Design the see-through visor of a toy astronaut's helmet. The owner thumbs it up to pour in kibble, daily, with 10 N at most; a nose must not open it.

Datum: middle of the helmet, −Y front, Z up. The visor turns about X in two blind holes of 3.2 diameter, between x = ±23.9 and ±27.3. It slides back by 65 degrees inside a bowl of 25.8 radius. The bowl's rim lies in a plane 1.9 ahead of the datum, its top leaning 16 degrees forward, and stops the visor's lip just past that angle. A bump in that bowl, 3 wide, with its crest at 25.15 radius and 27.6 degrees above the horizontal at the rear, is there to hold it open.

Shut, it rests in a notch of the collar, 8.4 wide with its floor at z = −2.65. Below that, behind the collar, whose inside is a ball of 26.9 radius, is a catch 8 wide with its crest at 25.4 radius, 29.5 degrees below straight ahead, and a holding face of 55 degrees.

It is rinsed in warm water. 100,000 a year.

A latch that bends at every refill and a clear window in one piece call for polycarbonate; acrylic would crack at the latch. It is injection moulded in a polished cavity drawn toward the front.

The shell is a ball segment of 25.0 radius, 1.5 thick, so it clears the bowl by 0.8. Fourteen dots 0.6 high give the thumb a hold and still pass with 0.2 to spare.

The latch is a tongue 8 wide and 1.1 thick. Its barb sits about 9 from the root and bites 0.9 behind the catch: 1.5 x 1.1 x 0.9 / 9.2² = 1.8% strain. Both faces of the root are rounded by 0.6. A crescent rib inside the foot stiffens it, so that a nose can't press the barb off. The opening force, 7 to 9 N, is an estimate to be tested.

A second tongue, cut free in the crown, carries the pip that clicks 0.45 behind the bump.

CAD program (FreeCAD, mm):

```python
"""Visor."""

import math
import FreeCAD as App
import Part
from FreeCAD import Vector

WALL = 2.2
DRAFT = 0.75
GAP = 0.1  # between mouldings that nest
RUN = 0.3  # between mouldings that pass each other
RIB, ROOT_R = 1.3, 0.6  # thickness of ribs, radius of inside corners
HELMET_IN = 26.9
EAR_R = 12.0
VISOR_R, VISOR_T, VISOR_FOOT = 25.0, 1.5, -4.0
VISOR_LIP, VISOR_LIP_TOP, VISOR_LIP_X = 1.1, 0.2, 22.0
TAB_W, TAB_T, TAB_Z, TAB_Y = 7.8, 1.9, -1.7, -30.8
NAIL_H, NAIL_L = 0.8, 3.0  # gap for a fingernail under the tab's tip
THUMB_R, THUMB_H, THUMB_PITCH, THUMB_ROWS = 1.1, 0.6, 3.2, ((2.3, 5), (5.1, 4), (7.9, 5))  # raised dots by which a thumb slides it up: (height, dots)
PIVOT_D, PIVOT_END, CHEEK_X, CHEEK_R = 3.0, 27.1, 23.4, 10.5
SOCKET_X = 23.9
FOOT_RIB_W, FOOT_RIB_SHIFT = 4.5, 5.5  # a crescent rib inside its foot keeps a nose from pushing the latch off its catch
TONGUE_W, TONGUE_T, TONGUE_END = 8.0, 1.1, -15.0  # latch behind the collar
BARB_W, BARB_R, CATCH_BITE = 6.0, 26.3, 0.9
CATCH_ANGLE, CATCH_RAMP, LEAD_IN = 29.5, 55.0, 9.0  # degrees: below the pivots, of the holding faces, round the pivots; about 7 N at the tab opens it
STAY_W, STAY_L, STAY_T, STAY_SLOT = 3.0, 8.0, 1.05, 1.0  # a tongue in its crown clicks behind a bump in the liner and holds it open
STAY_R = 25.6
STAY_CREST = 0.6
FAR = 120.0  # beyond any piece


def polar(radius, degrees):
    return radius * math.cos(math.radians(degrees)), radius * math.sin(math.radians(degrees))


def leg(hypotenuse, other):
    return math.sqrt(hypotenuse**2 - other**2)


CATCH_R = BARB_R - CATCH_BITE
BARB_ANGLE = CATCH_ANGLE + math.degrees(CATCH_BITE / math.tan(math.radians(CATCH_RAMP)) / BARB_R)


def ball(radius, centre=Vector(0, 0, 0), rotation=App.Rotation()):
    body = Part.makeSphere(radius)
    body.Placement = App.Placement(centre, rotation)
    return body


def prism(corners, x0=-FAR, x1=FAR):
    """A side outline of (y, z) corners, drawn along X."""
    points = [Vector(x0, c[0], c[1]) for c in corners]
    return Part.Face(Part.makePolygon(points + points[:1])).extrude(Vector(x1 - x0, 0, 0))


def block(x0, x1, z0, z1, y0, y1, taper=0.0):
    """A rectangle at y0 drawn along Y to y1; a negative taper widens it."""
    inset = abs(y1 - y0) * math.tan(math.radians(taper))
    start = (y0, x0, x1, z0, z1)
    end = (y1, x0 + inset, x1 - inset, z0 + inset, z1 - inset)
    (ya, xa0, xa1, za0, za1), (yb, xb0, xb1, zb0, zb1) = sorted([start, end])
    return Part.makeWedge(xa0, ya, za0, zb0, xb0, xa1, yb, za1, zb1, xb1)


def both(part):
    """A feature and its mirror image on the other flank."""
    return [part, part.mirror(Vector(0, 0, 0), Vector(1, 0, 0))]


def latch_point(radius, degrees):
    """(y, z) about the visor's pivots, so many degrees below straight ahead."""
    y, z = polar(radius, 180 + degrees)
    return Vector(y, z, 0)


def holding_face(share):
    """A point of the ramp on which barb and catch meet: 0 at the catch's crest, 1 at the barb's."""
    return latch_point(CATCH_R, CATCH_ANGLE) * (1 - share) + latch_point(BARB_R, BARB_ANGLE) * share


def globe(inset):
    """The visor's ball, its ends flattened to cheeks that lie behind the ear discs."""
    radius, r = VISOR_R - inset, CHEEK_R * (VISOR_R - inset) / VISOR_R
    x = leg(radius, r)
    cheeks = Part.makePolygon([Vector(x, r, 0), Vector(CHEEK_X - inset, 0, 0), Vector(inset - CHEEK_X, 0, 0), Vector(-x, r, 0)])
    arc = Part.Arc(Vector(-x, r, 0), Vector(0, radius, 0), Vector(x, r, 0)).toShape()
    profile = Part.Face(Part.Wire(cheeks.Edges + [arc]))
    return profile.revolve(Vector(0, 0, 0), Vector(1, 0, 0), 360)


def above_foot():
    """The visor's lower edge rises toward the pivots by the draft."""
    return block(-FAR, FAR, VISOR_FOOT, FAR, TAB_Y, 0, DRAFT)


def stay_slots(z0, z1):
    """The slots on both sides of the stay in the visor's crown."""
    return both(block(STAY_W / 2, STAY_W / 2 + STAY_SLOT, z0, z1, 0, -STAY_L))


lip = block(-VISOR_LIP_X, VISOR_LIP_X, -FAR, VISOR_LIP_TOP, 0, -FAR, DRAFT).common(above_foot())
lip = ball(VISOR_R + VISOR_LIP).common(lip)

barb = [holding_face(-2), holding_face(1), latch_point(BARB_R, BARB_ANGLE + 1), latch_point(VISOR_R - TONGUE_T / 2, BARB_ANGLE + 1 + LEAD_IN)]
tongue = ball(VISOR_R).fuse(prism(barb, -BARB_W / 2, BARB_W / 2))
tongue = tongue.common(block(-TONGUE_W / 2, TONGUE_W / 2, TONGUE_END, VISOR_FOOT + RUN, 0, -FAR))
tongue = tongue.cut(ball(VISOR_R - TONGUE_T))

tab = block(-TAB_W / 2, TAB_W / 2, TAB_Z - TAB_T / 2, TAB_Z + TAB_T / 2, -HELMET_IN, TAB_Y, DRAFT)
under = TAB_Z - TAB_T / 2
tab = tab.cut(prism([(TAB_Y + NAIL_L, under), (TAB_Y, under), (TAB_Y, under + NAIL_H)]))
tab = tab.makeFillet(0.45, [e for e in tab.Edges if e.Length > TAB_W / 2 and e.CenterOfMass.y < TAB_Y + 0.01])
tab = tab.fuse(block(-TAB_W / 2, TAB_W / 2, TAB_Z - TAB_T / 2, TAB_Z + TAB_T / 2, -HELMET_IN, WALL - VISOR_R))

rib = block(-FAR, FAR, -FAR, VISOR_FOOT + VISOR_T + GAP, TAB_Y, 0, DRAFT).common(above_foot())
rib = rib.common(globe(VISOR_T / 2))
rib = rib.cut(Part.makeCylinder(VISOR_R - VISOR_T - FOOT_RIB_W + FOOT_RIB_SHIFT, FAR, Vector(0, FOOT_RIB_SHIFT, -FAR / 2)))

visor = globe(0).common(above_foot())
dots = [((k - (count - 1) / 2) * THUMB_PITCH, z) for z, count in THUMB_ROWS for k in range(count)]
dots = [
    ball(THUMB_R, Vector(x, -leg(VISOR_R + THUMB_H - THUMB_R, math.hypot(x, z)), z), App.Rotation(Vector(0, 0, 1), 90))
    for x, z in dots
]
visor = visor.multiFuse([lip, tab] + dots).removeSplitter()
visor = visor.cut(globe(VISOR_T))
visor = visor.multiFuse([tongue, rib]).removeSplitter()

# The latch's root is rounded on both faces
for radius in (VISOR_R, VISOR_R - TONGUE_T):
    root = Part.Vertex(0, -leg(radius, VISOR_FOOT), VISOR_FOOT)
    visor = visor.makeFillet(ROOT_R, [min(visor.Edges, key=lambda e: e.distToShape(root)[0])])

root, step, r = CHEEK_X - VISOR_T + RUN, SOCKET_X - RUN, PIVOT_D / 2
outline = [(root, 0), (PIVOT_END, 0), (PIVOT_END, r - RUN), (PIVOT_END - RUN, r), (step, r), (step, r + RIB), (root, r + RIB), (root, 0)]
pivot = Part.Face(Part.makePolygon([Vector(x, y, 0) for x, y in outline]))
pivot = pivot.revolve(Vector(0, 0, 0), Vector(1, 0, 0), 360)
visor = visor.multiFuse(both(pivot)).removeSplitter()

# The stay, thinned from inside, with its pip
for slot in stay_slots(EAR_R, FAR):
    visor = visor.cut(slot)
inside = ball(VISOR_R - STAY_T, rotation=App.Rotation(Vector(0, 1, 0), 90))
visor = visor.cut(block(-STAY_W / 2, STAY_W / 2, EAR_R, FAR, 0, -STAY_L).common(inside))
foot = VISOR_R - RUN
pip = prism([(0, foot), (0, STAY_R), (-STAY_CREST, STAY_R), (foot - STAY_R - STAY_CREST, foot)], -STAY_W / 2, STAY_W / 2)
visor = visor.fuse(pip).removeSplitter()

result = visor
Part.show(result)
```
